This part carries a distance sensor on a servo, which swings it 90° each way at up to 500°/s. Datum: the pan axis, x toward the sensor's view.

Below is the servo's arm, 1.5 mm thick, with holes at x 10 and 15 mm; 2.2 x 6.5 mm screws come up through them. The arm's own centre screw, head 4 mm, must stay reachable from above.

On top, the sensor's board (45 mm wide, 20 mm high) stands on edge with its front at x 20 mm. Two round cans project 12 mm ahead of it. It weighs 8 g and is bonded in place. Behind it a small post is fixed at x 9.05 mm, y ±8 mm, also with 2.2 mm screws, 4.9 mm deep.

Build one a year, for indoor use.

Glue and small screws both have to hold in a light part. Routed plywood, 6 mm thick, takes both and weighs about 5 g here.

The thickness follows from the screws. Those from below pass the 1.5 mm arm and bite 5 mm, so their points stay 1 mm under the top face. All four pilots are 1.5 mm.

The shelf starts 3 mm ahead of the axis. The centre screw's head has a radius of 2 mm, so a screwdriver reaches it with the shelf in place. It runs on to x 33, 1 mm past the cans, which therefore don't meet a wall first. Its 45 mm width matches the board, which is glued along its lower edge.

The part in FreeCAD (millimetres):

```python
"""Head shelf. z is the pan axis."""

import FreeCAD as App
import Part
from FreeCAD import Vector

SIDES = (-1, 1)  # right, left
PLY = 6
SHELF_L, SHELF_W, SHELF_AHEAD = 30, 45, 3  # its rear edge leaves the horn's screw free
SMALL_PILOT = 1.5
HORN_HOLES = (10, 15)
PITCH = 2.54
PIN_W = 0.64
BOARD_T = 1.6
SONAR_AHEAD = 20
SONAR_PIN_BACK = 3.8
SONAR_PIN_Z = PIN_W / 2 - BOARD_T - SONAR_PIN_BACK
LEAD_POST_PLAY = 0.1
LEAD_POST_FOOT_L = 9
LEAD_POST_PITCH = 16
LEAD_POST_Z = SONAR_PIN_Z - PITCH / 2 - LEAD_POST_PLAY
LEAD_POST_SCREWS = [(side * LEAD_POST_PITCH / 2, LEAD_POST_Z - LEAD_POST_FOOT_L / 2) for side in SIDES]
SHELF_FOOT_SCREWS = [(SONAR_AHEAD + z, x) for x, z in LEAD_POST_SCREWS]

shelf = Part.makeBox(SHELF_L, SHELF_W, PLY, Vector(SHELF_AHEAD, -SHELF_W / 2, 0))
holes = [
    Part.makeCylinder(SMALL_PILOT / 2, PLY + 2, Vector(x, y, -1))
    for x, y in [(x, 0) for x in HORN_HOLES] + SHELF_FOOT_SCREWS
]
shelf = shelf.cut(holes)

result = shelf
Part.show(result)
```
